- Turns the camshaft of a tool changer gearbox at 1/40 of the worm's speed, with 85 N m.
- Datum: the wheel's axis and the plane through the worm's axis.
- Worm: hardened steel, axis 98 mm away, one right-hand thread, lead 12.65 mm, 20° flanks; diameters 35 pitch, 43 tip, 25 root; 1,290 rpm.
- Backlash: 0.2 mm.
- Shaft: 36 mm, key 10 × 8 × 40 standing 3 mm out of it. A 48 mm shoulder at +26 mm and a bearing ring at −19 mm clamp the hub.
- Room: 90 mm radius. Outside 44 mm radius, a lever sweeps from +12 mm upward.
- Runs in oil, one change a minute, two shifts a day.
- We make 300 a year. Our gear hobber feeds only along the work's axis.

The worm slides on these teeth at π × 0.035 × 1,290 / 60 = 2.4 m/s, so against its hard steel I choose CuSn12 bronze.

The rim is 172 mm across and 22 mm wide, and is hollowed around the worm to a radius of 13.5 mm. That throat lets the 40 teeth bear along lines instead of at points, and leaves 1 mm to the worm's root. The gaps go 1 mm deeper than the worm's tip.

A throated wheel is hobbed with radial feed, which our machine lacks. I therefore turn the blank, broach the keyway and mill the throat and teeth on five axes. It is slower, but keeps the line contact.

The hub, 56 mm across, is 45 mm long and fills the space between shoulder and bearing. It takes the whole 40 mm key, of which 30 mm is straight: 85 / 0.018 / (30 × 3) = 52 MPa on the bronze. The rim's upper face, at +11 mm, passes 1 mm below the lever.

The model, in build123d:

```python
"""Worm wheel. Throated, so that it bears on the worm along lines."""

import math
from build123d import *

AXIS_Z = 115
CAM_X = -160
CAM_W = 52
HUB_BORE = 36
CAM_Z = AXIS_Z - CAM_W / 2
MODULE = 4
WHEEL_TEETH = 40
WORM_PD = 35
WORM_X = CAM_X - 98
WORM_Z = 56
WHEEL_W = 22
WORM_TIP_GAP = 3
HELIX = math.degrees(math.asin(MODULE / WORM_PD))
AXIAL_MODULE = MODULE / math.cos(math.radians(HELIX))
WORM_OD, WORM_ROOT, WORM_LEAD = WORM_PD + 2 * MODULE, WORM_PD - 2.5 * MODULE, math.pi * AXIAL_MODULE
WHEEL_OD, WHEEL_THROAT, WHEEL_HUB, WHEEL_TOP, WORM_BACKLASH = 172, 13.5, 56, 82, 0.2
CAM_SPAN = (37, CAM_Z + CAM_W)
WHEEL_KEY = (10, 8, 40)
KEY_DEEP = HUB_BORE / 2 + 3.3
WHEEL = [CAM_SPAN[0] - WORM_Z, (WHEEL_HUB, -WHEEL_W / 2), (WHEEL_OD, WHEEL_W / 2, 0), (WHEEL_HUB, WHEEL_TOP - WORM_Z)], [CAM_SPAN[0] - WORM_Z, (HUB_BORE, WHEEL_TOP - WORM_Z)]


def contour(steps, way=1):
    """(radius, z) along a stepped outside (way 1) or bore (way -1), its sharp corners chamfered."""
    points, z, steps = [], steps[0], steps[1:]
    for k, (d, end, *edge) in enumerate(steps):
        drops = [way * (d - steps[n][0]) / 2 if 0 <= n < len(steps) else 9 for n in (k - 1, k + 1)]
        first, last = [min(edge[0] if edge else 0.5, drop) if drop > 0.45 else 0 for drop in drops]
        points += [(d / 2 - way * first, z), (d / 2, z + first), (d / 2, end - last), (d / 2 - way * last, end)]
        z = end
    return [p for k, p in enumerate(points) if k == 0 or math.dist(p, points[k - 1]) > 1e-6]


def revolved(points):
    with BuildPart() as body:
        with BuildSketch(Plane.XZ):
            Polygon(*points, align=None)
        revolve(axis=Axis.Z)
    return body.part


def solid_of(points):
    return revolved([(0, points[0][1]), *points, (0, points[-1][1])])


def turned(outside, bore=None):
    return solid_of(contour(outside)) - solid_of(contour(bore, -1)) if bore else solid_of(contour(outside))


def hub_keyway(wide, reach):
    Box(reach, wide, 200, align=(Align.MIN, Align.CENTER, Align.CENTER), mode=Mode.SUBTRACT)


def wheel_gap(z):
    """The section at z of a gap on -x in the worm wheel, as the worm's thread rolls it out."""
    centres, pitch, rake = CAM_X - WORM_X, AXIAL_MODULE * WHEEL_TEETH / 2, math.tan(math.radians(20))
    deepest = math.sqrt((WORM_OD / 2 + MODULE / 4) ** 2 - z ** 2)

    def thread(u, side):
        half = (WORM_LEAD - WORM_TIP_GAP + WORM_BACKLASH) / 2 - (math.hypot(u, z) - WORM_ROOT / 2) * rake
        return side * half - WORM_LEAD * math.atan2(z, u) / math.tau

    def flank(u, side):
        touch = (centres - u - pitch) * 0.002 / (thread(u + 0.001, side) - thread(u - 0.001, side))
        return Vector(u - centres, touch, z).rotate(Axis.Z, math.degrees((touch - thread(u, side)) / pitch))

    left, right = [[flank(deepest + (centres - WHEEL_OD / 2 - 0.5 - deepest) * k / 5, side) for k in range(6)] for side in (1, -1)]
    root = Vector(deepest - centres, 0, z).rotate(Axis.Z, -math.degrees((thread(deepest, 1) + thread(deepest, -1)) / 2 / pitch))
    return Wire([Edge.make_spline(left), Edge.make_line(left[-1], right[-1]), Edge.make_spline(right[::-1]), Edge.make_three_point_arc(right[0], root, left[0])])


gap = Solid.make_loft([wheel_gap(k * (WHEEL_W + 1) / 6) for k in range(-3, 4)])
with BuildPart() as wheel:
    add(turned(*WHEEL))
    Torus(CAM_X - WORM_X, WHEEL_THROAT, mode=Mode.SUBTRACT)
    with PolarLocations(0, WHEEL_TEETH, 180 / WHEEL_TEETH):
        add(gap, mode=Mode.SUBTRACT)
    hub_keyway(WHEEL_KEY[0], KEY_DEEP)

result = wheel.part
```
